Between a delivery robot's chassis and its cargo bay lies a deck. It carries the upper frame and the bay's floor, and lets a technician reach the electronics below.

Datum: middle line, drive axle (y to the rear) and top of the side rails, in mm.
- Rails support it from x = 110 to 163 on both sides, with M5 threads at x = ±135 and y = 0, ±173 and ±253.
- Uprights are held from below by M5 screws at (±110, -290) and (±194, 237). The rear ones stand on the deck, the front ones on a steel yoke 7.94 thick, which lies on the deck from y = -302 to -228 and shares the rails' front screws.
- Side shells bear against it at x = ±210, with M4 screws from inside at y = -158, 12 and 182, 18 up.
- Cable bundles pass at (±60, -274) in grommets for 25 mm holes.
- The electronics fill x = ±107, y = -180 to 204. A separate hatch covers them and bears 300 N.

Each rear upright pushes or pulls with up to 180 N. Splashes get in now and then. 500 a year.

The deck is one sheet of 5052 aluminium, 2.28 mm thick, laser cut and folded. Aluminium needs no coating against splashes.

A flange 27 mm high is folded up along each side, its outer face at x = ±210. It gives the side shells something upright to screw to, and stiffens the long edges where they overhang the rails.

The opening is 214 × 412 mm, practically the full width of the electronics. The hatch can lap its edge all round and share the middle screws of the rails.

The rear uprights are the hard spot, since they stand outside the rails and behind the ends of the flanges. There a push of 180 N acts about 37 mm beyond the rail's flat. If 70 mm of sheet carries it, that gives 110 MPa, a little over half of what the alloy bears before it yields. The sheet therefore runs on behind the uprights, and its rear corners are cut off only beyond them.

A pull is worse, since the sheet then hangs on the rail's screws. With those at x = ±135 alone, 59 mm from the upright, the same 70 mm would bear 175 MPa, nine tenths of the 193 MPa at which 5052-H32 yields. One more M5 screw therefore holds the sheet on each side, through a 5.5 mm hole at (±150, 237). That shortens the lever to 44 mm and brings the stress down to 131 MPa, or 142 MPa with the hole's own width taken off the 70 mm.

The rail's designer is asked for an M5 thread under each of these holes. Both sides use the same rail, turned round, so it needs that thread at y = 237 and at y = -237.

The part in CadQuery (millimetres):

```python
"""Deck. The origin is on the floor, 8 ahead of the drive axle; the top of the side rails is at z = 256."""

import cadquery as cq


def both(half):
    """The corners of a right half, and their mirror images."""
    return [*half, *((-c[0], *c[1:]) for c in reversed(half))]


DRIVE_Y = 8
RING_Z = 619.5
FLANK_SCREWS_Y, FLANK_SCREWS_Z = (-150, 20, 190), (274, 603)
LEDGE_Z = 256
THICK, THIN = 3.04, 2.28  # sheet; the inside radius of a bend is one thickness
TRAY_X = 110
INSIDE_X = TRAY_X - THICK
FLANGE_X, FLANGE_Y, FLANGE_H, PLAN_X = 210, (-190, 222), 27, 204
DECK_SCREW_X, DECK_SCREWS_Y, HATCH_SCREWS_Y = 135, [DRIVE_Y + 253 * k for k in (-1, 1)], [DRIVE_Y + 173 * k for k in (-1, 0, 1)]
YOKE_SCREWS, DECK_SCREWS = ([(s * DECK_SCREW_X, y) for s in (-1, 1)] for y in DECK_SCREWS_Y)
HATCH_SCREWS = [(s * DECK_SCREW_X, y) for s in (-1, 1) for y in HATCH_SCREWS_Y]
DECK_FRONT, HATCH_X, HATCH_Y, HATCH_LAP = -294, 147, (-196, 236), 10
FRONT_POST, REAR_POST = (110, -282), (194, 245)
POSTS = [(s * x, y) for x, y in (FRONT_POST, REAR_POST) for s in (-1, 1)]
PULL_SCREWS = [(s * 150, REAR_POST[1]) for s in (-1, 1)]  # hold the sheet down beside the rear uprights when these pull
DUCTS, DUCT_D = [(-60, -266), (60, -266)], 25
CLEAR = {2: 2.4, 3: 3.4, 4: 4.5, 5: 5.5, 6: 6.6, 8: 9}

# The sheet, with a flange up each side
channel = (
    cq.Workplane("XY", origin=(0, 0, LEDGE_Z))
    .box(2 * FLANGE_X, 640, FLANGE_H, centered=(True, True, False))
    .edges("|Y and <Z")
    .fillet(2 * THIN)
)
hollow = (
    cq.Workplane("XY", origin=(0, 0, LEDGE_Z + THIN))
    .box(2 * (FLANGE_X - THIN), 700, 2 * FLANGE_H, centered=(True, True, False))
    .edges("|Y and <Z")
    .fillet(THIN)
)

# The outline in plan
plan = (
    cq.Workplane("XY")
    .polyline(both([
        (DECK_SCREW_X, DECK_FRONT),
        (PLAN_X, -245),
        (PLAN_X, FLANGE_Y[0]),
        (230, FLANGE_Y[0]),
        (230, FLANGE_Y[1]),
        (PLAN_X, FLANGE_Y[1]),
        (PLAN_X, 258),
        (HATCH_X, 271),
    ]))
    .close()
    .extrude(RING_Z)
    .edges("|Z")
    .filter(lambda e: e.Center().y < -240)
    .fillet(10)
    .edges("|Z")
    .filter(lambda e: e.Center().y > 250)
    .fillet(3)
)

# The opening under the hatch
opening = (
    cq.Workplane("XY", origin=(0, sum(HATCH_Y) / 2, 0))
    .rect(2 * INSIDE_X, HATCH_Y[1] - HATCH_Y[0] - 2 * HATCH_LAP)
    .extrude(RING_Z)
    .edges("|Z")
    .fillet(10)
)

screws = (
    cq.Workplane("XY")
    .pushPoints([*POSTS, *YOKE_SCREWS, *DECK_SCREWS, *HATCH_SCREWS, *PULL_SCREWS])
    .circle(CLEAR[5] / 2)
    .extrude(RING_Z)
)
ducts = cq.Workplane("XY").pushPoints(DUCTS).circle(DUCT_D / 2).extrude(RING_Z)
flank_screws = (
    cq.Workplane("YZ", origin=(-230, 0, 0))
    .pushPoints([(y, FLANK_SCREWS_Z[0]) for y in FLANK_SCREWS_Y])
    .circle(CLEAR[4] / 2)
    .extrude(460)
)

result = (
    channel.cut(hollow)
    .intersect(plan)
    .cut(opening)
    .cut(screws)
    .cut(ducts)
    .cut(flank_screws)
)
```
